- Job: joins a bright 12 mm steel tube to the aluminium housing of a lift, and leads a 4 mm cable in.
- The tube arrives square to the seat. It can't be welded to aluminium and is too thin-walled (1.5 mm) to thread.
- Seat in the housing, tilted 11° to its outer face: a recess 20.5 mm across and 2.5 deep at its axis, then a 16 mm hole, about 10 long, into the motor bay.
- A rubber grommet, 10 mm across and 7 long, has to sit round the cable at the inner end.
- Loads: knocks on the tube from rubble.
- It must be watertight at 10 m. It isn't taken apart again.
- 50 a year.

Nothing here has to open again, so both joints are bonded, and the part's work is to give the adhesive length. I turn it from 316 stainless, the match for a bright steel tube in sewage.

The tube enters a 12.1 mm bore, 20 mm deep, and stops on a shoulder where the bore narrows to 10 mm. On the housing's side a 15.88 mm spigot, 7 long, enters the 16 mm hole. A 20 mm collar stands in the recess and rests on its floor, so a knock on the tube is taken by the shoulder and the recess as well as by the adhesive.

The 10 mm bore through the spigot is as long as the grommet, which is pressed in.

Outside, the collar tapers over 14 mm to 13.7 mm at the tube, so debris slides off. A hexagon 18 mm across is milled on it and gives a spanner hold while the joint is turned in its adhesive.

The model, in CadQuery:

```python
"""Conduit flare."""

import math
import cadquery as cq

SLIDE = 0.12  # a large spigot is this much under its bore
LEAD = 0.5  # lead-in chamfer
CONDUIT_D = 12
GLAND_D = 20
GLAND_FLATS = 18
GLAND_SPIGOT = 16


def hex_end(across, z0, z1):
    """Mills a hexagon on a shaft between z0 and z1."""
    return (
        cq.Workplane("XY", origin=(0, 0, z0))
        .circle(across)
        .polygon(6, 2 * across / math.sqrt(3))
        .extrude(z1 - z0)
    )


def flare_blank():
    """z = 0 is its shoulder in the housing."""
    spigot, r, bore = (GLAND_SPIGOT - SLIDE) / 2, GLAND_D / 2, CONDUIT_D / 2 + 0.05
    return (
        cq.Workplane("XZ")
        .polyline([
            (bore, -20), (bore + 0.8, -20), (r, -6), (r, 0), (spigot, 0),
            (spigot, 6.5), (spigot - LEAD, 7), (5, 7), (5, 0), (bore, 0),
        ])
        .close()
        .revolve(360, (0, 0, 0), (0, 1, 0))
    )


flare = flare_blank().cut(hex_end(GLAND_FLATS, -GLAND_D, 0))

result = flare
```
